On each side of a transport cart, a swinging arm carries a drive wheel. This part holds the rubber buffer that ends the arm's upward travel, and one foot of the battery's strap. Measure outward from the cart's centreline and rearward from the wheel axle.

- Lies on the top edge of an upright wall, 84 to 88 mm out, between two cross members whose faces stand 160 mm before and behind the axle.
- Buffer: 25 mm across, M6 stud 6 mm long, from below at 113 out, 15 rearward. It pushes up with 2.7 kN at worst.
- Strap foot: 2 mm thick, from above, M6 x 8 screw at 96 out, 0 rearward.
- The battery's side is at 70 out. A brake housing starts at 133 out and can rise past this part.
- Indoors; 400 a year, left and right.

Two M6 threads and a short overhang decide this piece. The buffer's axis is 25 mm outside the wall, so 2.7 kN gives 68 N m. If the load spreads over 75 mm of a 6 mm plate, the section is 450 mm³ and the stress 150 MPa. I choose S355 to keep a factor above two for blows. Six millimetres also takes the whole buffer stud and the 6 mm of strap screw that come through the foot.

The plate is 320 mm long, so it meets both cross members and can be welded to them as well as to the wall. It runs from 80 to 130 mm out: 10 mm clear of the battery, and 3 mm clear of the brake housing as that rises.

It is laser-cut flat, without a bend. The threads go right through, so the same piece turned over fits the other side. They are tapped after welding.

The part in CadQuery (millimetres):

```python
"""Stop ear. Runs from cross beam to cross beam; carries a rear buffer, at its origin, and a foot of the battery strap"""

import cadquery as cq

ENDS = (-1, 1)  # front, rear
BEAM_Y = 200
ROCKER_X = 113
PIVOT_Y = -BEAM_Y
BUFFER_ARM = 215
BUFFER_Y = (PIVOT_Y - BUFFER_ARM, PIVOT_Y + BUFFER_ARM)
PLATE_T = 6
BEAM_W = 80
STOP_X, EAR_IN = 130, 80
STRAP_SCREW_X = 96


def stop_ear_taps():
    return [(STRAP_SCREW_X - ROCKER_X, -BUFFER_Y[1]), (0, 0)]


x0, x1 = EAR_IN - ROCKER_X, STOP_X - ROCKER_X
y0, y1 = (e * (BEAM_Y - BEAM_W / 2) - BUFFER_Y[1] for e in ENDS)
ear = (
    cq.Workplane("XY")
    .box(x1 - x0, y1 - y0, PLATE_T, centered=(False, False, True))
    .translate((x0, y0, 0))
    .edges("|Z and <X")
    .fillet(3)
    .edges("|Z and >X")
    .fillet(10)
    .faces(">Z")
    .workplane(origin=(0, 0, 0))
    .pushPoints(stop_ear_taps())
    .hole(6)
)

result = ear
```
